A loaded pallet rolls into a cutting machine on two tracks, one along each side wall. Design the support that holds such a track off the wall.

Datum: the wall's face (y = 0), the track's underside (z = 0) and the track's front end (x = 0, counted rearward).
- The track is a steel flat 30 wide and 25 high, from y = 55 to 85. It is welded down, then milled.
- The track runs on to x = 4550; from x = 4460 it rests on a neighbour's support. A chain idler's shield fills the space beside the wall from x = 4275.
- One wheel may press with 2900 N, as far out as y = 85. Wheels roll past several times an hour.
- A wheel flange runs just beyond y = 85, from y = 87 to 93, so nothing may stand up there.
- The wall is 12 mm weldable steel, stress-relieved with the support on it.
- Needed: 240 a year.

The load is a bending moment at the wall: 2900 N x 85 mm = 247 N m. If it spreads at 45° each way, 170 mm of length carries it.

A flat bar 12 mm thick then sees 60 MPa, without counting the track on top. At its rear end, where the wheels roll off it, the load spreads only one way: 85 mm carries it at 121 MPa, about half the yield of S235. At 6 mm it would see about 240 MPa, and 480 MPa at the rear end, past the yield of S235, and would spring under every wheel. So I take a 12 mm bar, the same thickness as the wall it is welded to.

It is 85 mm wide, flush with the track's inner edge, which supports the track fully and leaves the wheel flange free. Its length is 4250 mm, which ends 25 mm short of the idler's shield; the track bridges the 210 mm to the next support. Flat bar is stocked 80 and 90 wide, not 85, so it is cut as a strip from 12 mm plate. It needs no machining of its own, because the track is milled true after welding.

The model, in build123d:

```python
"""Bed ledge, drawn where it stands in the machine, but for its height.

The wall's face is at y = 915, and the ledge reaches from it toward -y. The track's front end is at x = -300, and rearward is -x.
The track's underside is at z = 0.
"""

from build123d import *

PLATE = 12
WALL_Y = (915, 1100)
TRACK_Y = (830, 860)
BED_TRACK_X = (-4850, -300)
LEDGE_END = -4550
ADD = Mode.ADD


def block(xs, ys, zs, mode=ADD):
    with Locations((sum(xs) / 2, sum(ys) / 2, sum(zs) / 2)):
        Box(*(abs(b - a) for a, b in (xs, ys, zs)), mode=mode)


def bar(xs, ys, zs):
    with BuildPart() as piece:
        block(xs, ys, zs)
    return piece.part


xs = (LEDGE_END, BED_TRACK_X[1])
wall = WALL_Y[0]

result = bar(xs, (TRACK_Y[0], wall), (-PLATE, 0))
```
